This is the hollow inner length of a quadcopter's arm, which carries 90 N of upward thrust from a rotor 650 mm from the aircraft's centre. Measured from that centre along the arm, two clamps 8 mm wide grip it on a 50 mm diameter at 109 and 168 mm, and its outer end enters a socket of 40 mm outside and 35.1 mm bore that runs from 280 to 328 mm; 3 mm pins fix its angle at 109 mm, above and below, and at 300 mm, above. Wires with plugs 16.7 mm across must pass right through, their slack lies in a coil 37 mm across between 122 and 192 mm, and 800 booms are needed a year for use outdoors.

Bending grows toward the body, while the coil wants room there, so diameter does the work at the root. I turn the boom from 6061-T6, which needs no mould, drill the pin holes in a jig, and anodise it.

It runs from 102 to 328 mm. The outside is 50 mm through both clamps, then narrows on a 1100 mm radius to meet the 40 mm socket flush. The wall is 1.4 mm at the inner end and about 3.8 mm at the outer clamp's face, where the moment is 90 × 0.478 = 43 N m. The bore is still about 40 mm at the coil's outer end.

The tip is 34.95 mm outside, for 0.15 mm of play, and 32 mm inside, so the plugs pass. At the socket's mouth 33 N m over 1246 mm³ gives 27 MPa. A 0.4 mm radius eases the shoulder there.

CAD program (build123d, mm):

```python
"""Boom. About z, which runs out along the arm; +x is its underside."""

from build123d import *

LEAD_IN = 0.5
FOLD_R = 336
CLAMP_RS = (109, 168)
BOOM_D, BOOM_START, BOOM_WALL = 50, 102, 1.4
BOOM_FLARE_AT, BOOM_FLARE_R = 178, 1100
BOOM_TAPER_START, BOOM_CLAMP_BORE, BOOM_TAPER_D, BOOM_TAPER_END, BOOM_WAIST_D, BOOM_WAIST_END = 118, 43, 36, 222, 33, 272  # inside
BOOM_TIP_D, BOOM_TIP_BORE, BOOM_SHOULDER_R = 34.95, 32, 0.4
SOCKET_D = 40
SOCKET_L = 56
SOCKET_SEAT = 48
KEY_D = 3
KEY_FROM_MOUTH = 20
ABOVE = (Align.CENTER, Align.CENTER, Align.MIN)


def drill(at, way, diameter, depth, lead_in=0):
    """A flat-bottomed hole from a point along a direction."""
    with Locations(Plane(origin=at, z_dir=way)):
        Cylinder(diameter / 2, depth, align=ABOVE, mode=Mode.SUBTRACT)
        if lead_in:
            Cone(diameter / 2 + lead_in, diameter / 2, lead_in, align=ABOVE, mode=Mode.SUBTRACT)


SOCKET_MOUTH = FOLD_R - SOCKET_L
BOOM_END = SOCKET_MOUTH + SOCKET_SEAT
KEY_X = SOCKET_L - KEY_FROM_MOUTH
BOOM_KEYS = ((CLAMP_RS[0], 1), (CLAMP_RS[0], -1), (FOLD_R - KEY_X, -1))  # along the arm; +1 underneath
BOOM_BORE = ((BOOM_D / 2 - BOOM_WALL, BOOM_START), (BOOM_D / 2 - BOOM_WALL, BOOM_TAPER_START), (BOOM_CLAMP_BORE / 2, CLAMP_RS[1]), (BOOM_TAPER_D / 2, BOOM_TAPER_END), (BOOM_WAIST_D / 2, BOOM_TAPER_END))
BOOM_TIP = ((BOOM_TIP_D / 2 - LEAD_IN, BOOM_END), (BOOM_TIP_D / 2, BOOM_END - LEAD_IN), (BOOM_TIP_D / 2, SOCKET_MOUTH + BOOM_SHOULDER_R))

with BuildPart() as boom:
    with BuildSketch(Plane.XZ):
        with BuildLine():
            shoulder = RadiusArc(BOOM_TIP[-1], (BOOM_TIP_D / 2 + BOOM_SHOULDER_R, SOCKET_MOUTH), -BOOM_SHOULDER_R)
            flare = RadiusArc((SOCKET_D / 2, SOCKET_MOUTH), (BOOM_D / 2, BOOM_FLARE_AT), -BOOM_FLARE_R)
            Line(shoulder @ 1, flare @ 0)
            Polyline(flare @ 1, (BOOM_D / 2, BOOM_START), *BOOM_BORE, (BOOM_WAIST_D / 2, BOOM_WAIST_END), (BOOM_TIP_BORE / 2, BOOM_WAIST_END), (BOOM_TIP_BORE / 2, BOOM_END), *BOOM_TIP)
        make_face()
    revolve(axis=Axis.Z)
    for along, side in BOOM_KEYS:
        drill((0, 0, along), (side, 0, 0), KEY_D, BOOM_D)

result = boom.part
```
